Three of these stand between a brake's magnet body and the gear cover it is screwed to, and set the brake's air gap. Each sits in an 8.5 mm seat, 5 mm deep, in the magnet's face; the cover's face must end up 13.2 mm from the magnet's face, which allows for a 7 mm friction disc, a 6 mm plate and 0.2 mm of gap. An M5 screw passes through and clamps it, the plate slides along it in an 8.9 mm slot, pushing sideways with 34 N, and must stay captive when the brake is taken off, yet be free to follow 0.4 mm of wear. The disc's edge turns 6.5 mm from the sleeve's axis. 3,000 a year, for dry indoor use.

Length is the function: 13.2 + 5 = 18.2 mm, faced to size, because every error appears in a 0.2 mm gap. A small round part with one critical length is turned from bar, here free-cutting steel with zinc plating.

- The shank is 8.53 mm, 0.03 mm over its seat, so it stays in the magnet body when the screws are out.
- The head is 11.5 mm, wider than the plate's slot, and still clears the turning disc by 0.75 mm.
- The head is 5 mm high, which leaves 8.2 mm of shank above the magnet's face. The 6 mm plate with its gap and wear needs 6.6 mm, so the head never stops the brake from closing.
- The bore is 5.3 mm, close around the M5 screw, to keep 1.6 mm of wall in the shank.

The part in OpenSCAD (millimetres):

```openscad
// Brake sleeve, drawn with the floor of its seat at z = 0 and its head up, so the magnet's face is at z = 5.
//
// BRAKE_FACE_Z, PLATE_Z and MAGNET_Z are stations along the whole brake, from another origin; only their differences count here.

$fn = 96;

BRAKE_FACE_Z = -108;
DISC_T = 7;
PLATE_T = 6;
AIR_GAP = 0.2;
PLATE_Z = BRAKE_FACE_Z - DISC_T - PLATE_T;
MAGNET_Z = PLATE_Z - AIR_GAP;
SLEEVE_SEAT_D = 8.5;
SLEEVE_SEAT_DEPTH = 5;
SLEEVE_BORE = 5.3;
SLEEVE_HEAD_D = 11.5;
SLEEVE_HEAD_H = 5;
SLEEVE_D = SLEEVE_SEAT_D + 0.03;
SLEEVE_L = BRAKE_FACE_Z - MAGNET_Z + SLEEVE_SEAT_DEPTH;
SLEEVE_CHAMFER = 0.3;

module sleeve() {
    rotate_extrude()
        polygon([
            [SLEEVE_BORE / 2, 0],
            [SLEEVE_D / 2 - SLEEVE_CHAMFER, 0],
            [SLEEVE_D / 2, SLEEVE_CHAMFER],
            [SLEEVE_D / 2, SLEEVE_L - SLEEVE_HEAD_H],
            [SLEEVE_HEAD_D / 2, SLEEVE_L - SLEEVE_HEAD_H],
            [SLEEVE_HEAD_D / 2, SLEEVE_L - SLEEVE_CHAMFER],
            [SLEEVE_HEAD_D / 2 - SLEEVE_CHAMFER, SLEEVE_L],
            [SLEEVE_BORE / 2, SLEEVE_L]
        ]);
}

sleeve();
```
